A hollow cast robot arm has two hand windows, through which fitters reach the screws of the cable clamps. Design the closure for them.

Each window is 70 × 50 mm with 16 mm corner radii, milled through a wall about 10 mm thick. Round it is a flat machined rim, about 90 × 70 mm overall. Behind the wall, 40 mm of depth is free before the clamp's screw. The closure must keep paint dust out and stay in place while the arm swings in any attitude. It should come out and go back by hand, without tools or loose screws. It carries nothing but its own weight, and sees some solvent vapour; silicone is forbidden. Two per arm, so 600 a year.

No tools and no screws means the closure must hold by its own squeeze, so it is a moulded rubber cup. NBR is cheap enough to be a spare where vapour ages it, and contains no silicone.

The cup's skirt goes 10 mm into the window, the full thickness of the wall. At the lid it is 0.6 mm larger than the window all round. It tapers by 1°, which makes it easy to start and lets it leave the mould, and still leaves about 0.4 mm of squeeze at its end. The skirt is hollow, with a wall of 3.4 mm at its open end, so it can give way when pushed in.

A 3 mm lid reaches 5 mm past the window on every side. At 80 × 60 mm it lies wholly on the machined rim and seals against dust. But a plain lid gives fingers nothing to pull: the rim runs 5 mm past the lid all round, and the lid's edge leans inward and is rounded, so no finger gets behind it. Such a plug has to be prised out, which misses the need to remove it by hand. So the lid has a grip rib across its middle, 30 mm long, 6 mm thick and 12 mm high, to be pinched between finger and thumb. The rib tapers by 1° too, to leave the mould.

CAD program (CadQuery, mm):

```python
"""Window plug. A rubber cup that is pushed into its window, 0.6 larger all round, and drawn out by the rib on its lid."""

import cadquery as cq


def oblong(length, width, r, inset=0):
    """A rounded rectangle."""
    return cq.Sketch().rect(length - 2 * inset, width - 2 * inset).vertices().fillet(r - inset)


WINDOW = (70, 50, 16)


def pad(outline, low, high, edge, draft, inset=0):
    """A drafted boss from its outline at low to its top at high, which may lie below; the top's edge is rounded."""
    boss = (
        cq.Workplane("XY", origin=(0, 0, low))
        .placeSketch(oblong(*outline, inset))
        .extrude(high - low, taper=draft)
    )
    return boss.faces(">Z" if high > low else "<Z").edges().fillet(edge)


PLUG_WALL, PLUG_LIP, PLUG_L = 3, 5, 10
PLUG_RIB, PLUG_RIB_H = (6, 30, 2), 12  # the grip across the lid, for finger and thumb

result = (
    pad(WINDOW, 0, PLUG_WALL, 1.5, 3, -PLUG_LIP)
    .union(pad(PLUG_RIB, PLUG_WALL, PLUG_WALL + PLUG_RIB_H, 1, 1))
    .union(pad(WINDOW, 0, -PLUG_L, 1, 1, -0.6))
    .cut(pad(WINDOW, -PLUG_L, 0, 1, 2, PLUG_WALL))
)
```
